A hot-air fan wheel turns at 1350 rpm in moist air of up to 200 °C, and this part closes its top and carries the torque, 2.8 Nm at most, from hub to vanes. All places are from the wheel's axis: the hub has a 24 mm spigot under a 32 mm shoulder, and 24 equally spaced vanes, 1 mm thick and reaching a radius of 89 mm, each have a tab 4 mm wide in the radial direction, centred at 76 mm, that stands 1.5 mm above the vane's edge. The fan's housing comes as close as 105.6 mm and must be cleared by at least 3 mm; 600 wheels are built a year.

The part has to hold 24 vanes and a hub true to one axis, so all their seats are cut in one laser program from flat 1.5 mm stainless steel 304. It needs no bends, and no coating against the vapour.

The loads are small. The rim runs at 12.7 m/s, and 7900 x 12.7² gives a stress of the order of 1.3 MPa. At peak torque each vane passes on 2.8 / (24 x 0.076) = 1.5 N. The thickness instead suits the tabs, which end flush with the upper face and are plug-welded there, outside the air passages.

The slots are 4.2 x 1.2 mm, which gives each tab 0.1 mm a side. The bore is 24.2 mm, so the hub's spigot centres the disc within 0.1 mm before welding.

At 180 mm across, the disc just covers the vanes' tips and stays 15.6 mm from the housing.

The part in FreeCAD (millimetres):

```python
"""Impeller disc."""

import FreeCAD as App
import Part
from FreeCAD import Vector

PLATE = 1.5
INOX = 1.0
FAN_D = 180
BLADES = 24
BLADE_ROOT = 73
BLADE_TAB = 4
TAB_AT = 3
TAB_PLAY = 0.2
HUB_SPIGOT = 24
bore = HUB_SPIGOT + 0.2

end = Part.makeCylinder(FAN_D / 2, PLATE)
hole = Part.makeCylinder(bore / 2, PLATE + 2, Vector(0, 0, -1))

slot_l = BLADE_TAB + TAB_PLAY
slot_w = INOX + TAB_PLAY
slot = Part.makeBox(slot_l, slot_w, PLATE + 2,
                    Vector(BLADE_ROOT + TAB_AT - slot_l / 2, -slot_w / 2, -1))
slots = [slot.rotated(Vector(0, 0, 0), Vector(0, 0, 1), i * 360 / BLADES)
         for i in range(BLADES)]

result = end.cut([hole] + slots)
Part.show(result)
```
